We need the body of a closed servo motor, 2,000 a year, that holds the stator and carries off about 220 W, partly into a 40 °C room with coolant about and partly through the front cover into the machine. From its front end, the stator fills 48 to 243 mm; it is 125.2 mm across cold and must not slip under 36 Nm at 90 °C. End covers sit at 0 and 298 mm. Each has a 125.92 mm spigot 7 mm long with an O-ring, eight M6 screws at 35 and 61 mm from the centre lines and a 3 mm dowel, 40.5 mm above the axis and 54 mm to the side: away from the rating plate at the front, toward it at the rear. M10 mounting screws at 58.3 mm from both centre lines must be reachable from behind the front cover. On top, a connector box with M4 screws on a 41 mm square is centred at 267 mm and needs a lead passage and an earth screw. A rating plate on one side has 2 mm pins 71 mm apart, centred at 52.5 mm. The width limit is 155 mm.

The section is the same from end to end, so I extrude it in 6063-T6 and saw it a little long and face both ends to 298 mm. It measures 138 mm across the flats. Recessed corners leave faces 90 mm wide and clear the M10 heads. Twenty-four grooves, 3 mm deep, add about 120 mm to the outline, though narrow grooves cool less than that suggests. Without them the outside is 0.16 m². At 90 °C and some 13 W/m²K in still air, that gives the room about 100 W, so the rest has to leave mainly through the front cover, and the machine behind it must take it.

The bore is extruded at 122 mm and opened to 125 mm up to the stator's rear end, which leaves a 1.5 mm shoulder to stop it. The 0.2 mm of interference loses 0.0014 mm a kelvin, so 0.1 mm is left at 90 °C. Round the stator, the wall at the middle of each flat is 6.5 mm.

Both ends are bored to 126 mm for the spigots. The box and rivet holes are blind, so they open no path for coolant. A 20 mm window with a sunk rim takes a grommet for the leads, and a bare milled seat beside it takes the earth lug.

CAD program (FreeCAD, mm):

```python
"""Housing. Its axis lies along z, with the front end at z = 0 and the top toward +y.

Names that end in _AT are distances from the front cover's outer face, which lies FLANGE_T ahead of the front end.
"""

import math
import FreeCAD as App
import Part
from FreeCAD import Vector

LEAD_IN = 0.5
BOND_SPOT = 0.3
PITCH = {3: 0.5, 4: 0.7, 5: 0.8, 6: 1, 8: 1.25}
DRILL_POINT = 140
FLANGE_T = 16
TIE_THREAD = 6
TIE_NEAR = 35
TIE_FAR = 61
TIE_DEPTH = 16
SPIGOT_D = 126
DOWEL_D = 3
DOWEL_IN = 5
DOWEL_XY = (54, 40.5)
HOUSING_W, HOUSING_L, HOUSING_FACE, CORNER_R, EDGE_R = 138, 298, 90, 9, 0.5
FLUTES, FLUTE_W, FLUTE_FIRST, FLUTE_PITCH, FLUTE_DEPTH = 3, 3.5, 29.5, 6, 3
EXTRUDED_BORE, STATOR_BORE, SPIGOT_SEAT, UNDERCUT, UNDERCUT_L = 122, 125, 7.5, 0.4, 3
WINDOW_D, WINDOW_X, WINDOW_SINK_D, WINDOW_SINK = 20, 8, 27, 5.5  # lead window, from the middle of the connector box
EARTH_THREAD = 5
EARTH_XY = (-9.5, 8.5)
EARTH_SEAT_W = 10
PLATE_AT = 68.5
RIVET_SPAN = 71
RIVET_D = 2
RIVET_DEPTH = 4.5
BOX_AT = 283
FOOT_HOLES = 41
FOOT_THREAD = 4
FOOT_DEPTH = 8.6
STACK_AT = 64
SHEET_T = 0.5
SHEETS = 390
STACK_L = SHEETS * SHEET_T


def tan(degrees):
    return math.tan(math.radians(degrees))


def polar(radius, degrees):
    return radius * math.cos(math.radians(degrees)), radius * math.sin(math.radians(degrees))


def ring_of(circle, count, start=0):
    return [polar(circle / 2, start + 360 * k / count) for k in range(count)]


def square_of(side):
    return [(sx * side / 2, sy * side / 2) for sx, sy in ((1, 1), (-1, 1), (-1, -1), (1, -1))]


def quarter_turns(points):
    """The points, and their copies turned by 90, 180 and 270 degrees."""
    turns = [list(points)]
    for _ in range(3):
        turns.append([(-y, x, *rest) for x, y, *rest in turns[-1]])
    return [p for turn in turns for p in turn]


def bend(before, corner, after, radius):
    """Where an arc of that radius leaves the line into a corner, its middle, and where it joins the line out."""
    into, out = (before - corner).normalize(), (after - corner).normalize()
    half = into.getAngle(out) / 2
    reach = radius / math.tan(half)
    middle = (into + out).normalize() * (radius / math.sin(half) - radius)
    return corner + into * reach, corner + middle, corner + out * reach


def outline(corners):
    """A face through rounded corners (x, y, radius)."""
    points = [Vector(x, y, 0) for x, y, _ in corners]
    runs = [bend(points[k - 1], points[k], points[(k + 1) % len(points)], c[2]) for k, c in enumerate(corners)]
    edges = []
    for k, run in enumerate(runs):
        edges.append(Part.LineSegment(runs[k - 1][-1], run[0]).toShape())
        edges.append(Part.Arc(*run).toShape())
    return Part.Face(Part.Wire(edges))


def revolved(corners):
    """The solid of a half section of (radius, z) corners, revolved about z."""
    points = [Vector(r, 0, z) for r, z in corners]
    section = Part.Face(Part.makePolygon(points + points[:1]))
    return section.revolve(Vector(0, 0, 0), Vector(0, 0, 1), 360)


def bore(wall):
    """The room inside a wall of (radius, z) corners."""
    return revolved([(0, wall[0][1]), *wall, (0, wall[-1][1])])


def drill_depth(thread, depth):
    return depth + 2 * PITCH[thread]


def blind_hole(d, depth, thread=0, thread_depth=0):
    """A drilled hole with its point, from z = 0 downward; with a thread, tapped to thread_depth."""
    mouth = [(thread / 2, 0), (thread / 2, -thread_depth), (d / 2, -thread_depth)] if thread else [(d / 2, 0)]
    return revolved([(0, 0), *mouth, (d / 2, -depth), (0, -depth - d / 2 / tan(DRILL_POINT / 2))])


def tapped_hole(thread, depth):
    return blind_hole(thread - PITCH[thread], drill_depth(thread, depth), thread, depth)


def from_below(points, z):
    return [App.Placement(Vector(x, y, z), App.Rotation(Vector(1, 0, 0), 180)) for x, y in points]


def from_above(points, z):
    return [App.Placement(Vector(x, y, z), App.Rotation()) for x, y in points]


def on_face(face, points):
    return [face * place for place in from_above(points, 0)]


def copies(shape, places):
    return [shape.transformed(place.toMatrix()) for place in places]


TIE_HOLES = quarter_turns([(TIE_FAR, TIE_NEAR), (TIE_NEAR, TIE_FAR)])
REAR_DOWEL_XY = (-DOWEL_XY[0], DOWEL_XY[1])


def housing_corners(fluted):
    """The section's outside: four flats, with or without their flutes, and four recessed corners."""
    w, e = HOUSING_W / 2, HOUSING_FACE / 2
    middles = [FLUTE_FIRST + k * FLUTE_PITCH for k in range(FLUTES)] if fluted else []
    side = [(w, -e, EDGE_R)]
    for m in sorted([*middles, *(-m for m in middles)]):
        side += [(w, m - FLUTE_W / 2, EDGE_R), (w - FLUTE_DEPTH, m - FLUTE_W / 2, EDGE_R), (w - FLUTE_DEPTH, m + FLUTE_W / 2, EDGE_R), (w, m + FLUTE_W / 2, EDGE_R)]
    return quarter_turns([*side, (w, e, EDGE_R), (e, e, CORNER_R)])


STACK_END_Z = STACK_AT + STACK_L - FLANGE_T
STATOR_RELIEF = [(STATOR_BORE / 2, STACK_END_Z - UNDERCUT_L), (STATOR_BORE / 2 + UNDERCUT, STACK_END_Z - UNDERCUT_L / 2), (STATOR_BORE / 2 + UNDERCUT, STACK_END_Z)]
HOUSING_FRONT_BORE = [(SPIGOT_D / 2 + LEAD_IN, 0), (SPIGOT_D / 2, 2 * LEAD_IN), (SPIGOT_D / 2, SPIGOT_SEAT), (STATOR_BORE / 2, SPIGOT_SEAT + 2 * LEAD_IN),
                      *STATOR_RELIEF, (EXTRUDED_BORE / 2, STACK_END_Z)]
HOUSING_REAR_BORE = [(SPIGOT_D / 2 + LEAD_IN, HOUSING_L), (SPIGOT_D / 2, HOUSING_L - 2 * LEAD_IN), (SPIGOT_D / 2, HOUSING_L - SPIGOT_SEAT), (EXTRUDED_BORE / 2, HOUSING_L - SPIGOT_SEAT)]
HOUSING_TOP = App.Placement(Vector(0, HOUSING_W / 2, BOX_AT - FLANGE_T), App.Rotation(Vector(0, 0, 1), Vector(1, 0, 0), Vector(0, 1, 0), "ZXY"))
HOUSING_SIDE = App.Placement(Vector(-HOUSING_W / 2, 0, PLATE_AT - FLANGE_T), App.Rotation(Vector(0, 0, 1), Vector(0, 1, 0), Vector(-1, 0, 0), "ZXY"))
RIVET_HOLES, EARTH_SEAT_END = ring_of(RIVET_SPAN, 2), (WINDOW_X - WINDOW_D / 2 + 2, EARTH_XY[1])

housing = outline(housing_corners(True)).extrude(Vector(0, 0, HOUSING_L))
housing = housing.cut(bore(HOUSING_FRONT_BORE + HOUSING_REAR_BORE[::-1]))

tie_places = from_below(TIE_HOLES, 0) + from_above(TIE_HOLES, HOUSING_L)
housing = housing.cut(copies(tapped_hole(TIE_THREAD, TIE_DEPTH), tie_places))
dowel_places = from_below([DOWEL_XY], 0) + from_above([REAR_DOWEL_XY], HOUSING_L)
housing = housing.cut(copies(blind_hole(DOWEL_D, DOWEL_IN + 1), dowel_places))

housing = housing.cut(copies(tapped_hole(FOOT_THREAD, FOOT_DEPTH), on_face(HOUSING_TOP, square_of(FOOT_HOLES))))
window = revolved([(0, 0), (WINDOW_SINK_D / 2, 0), (WINDOW_SINK_D / 2, -WINDOW_SINK), (WINDOW_D / 2, -WINDOW_SINK), (WINDOW_D / 2, -WINDOW_D), (0, -WINDOW_D)])
housing = housing.cut(copies(window, on_face(HOUSING_TOP, [(WINDOW_X, 0)])))
earth_hole = Part.makeCylinder(EARTH_THREAD / 2, WINDOW_D, Vector(0, 0, -WINDOW_D))
housing = housing.cut(copies(earth_hole, on_face(HOUSING_TOP, [EARTH_XY])))

# bare seat for the earth lug
x1, x2, y, r = EARTH_XY[0], EARTH_SEAT_END[0], EARTH_XY[1], EARTH_SEAT_W / 2
seat = Part.Face(Part.Wire([
    Part.LineSegment(Vector(x1, y - r, 0), Vector(x2, y - r, 0)).toShape(),
    Part.Arc(Vector(x2, y - r, 0), Vector(x2 + r, y, 0), Vector(x2, y + r, 0)).toShape(),
    Part.LineSegment(Vector(x2, y + r, 0), Vector(x1, y + r, 0)).toShape(),
    Part.Arc(Vector(x1, y + r, 0), Vector(x1 - r, y, 0), Vector(x1, y - r, 0)).toShape(),
])).extrude(Vector(0, 0, -BOND_SPOT))
housing = housing.cut(copies(seat, [HOUSING_TOP]))

housing = housing.cut(copies(blind_hole(RIVET_D, RIVET_DEPTH), on_face(HOUSING_SIDE, RIVET_HOLES)))

result = housing.removeSplitter()
Part.show(result)
```
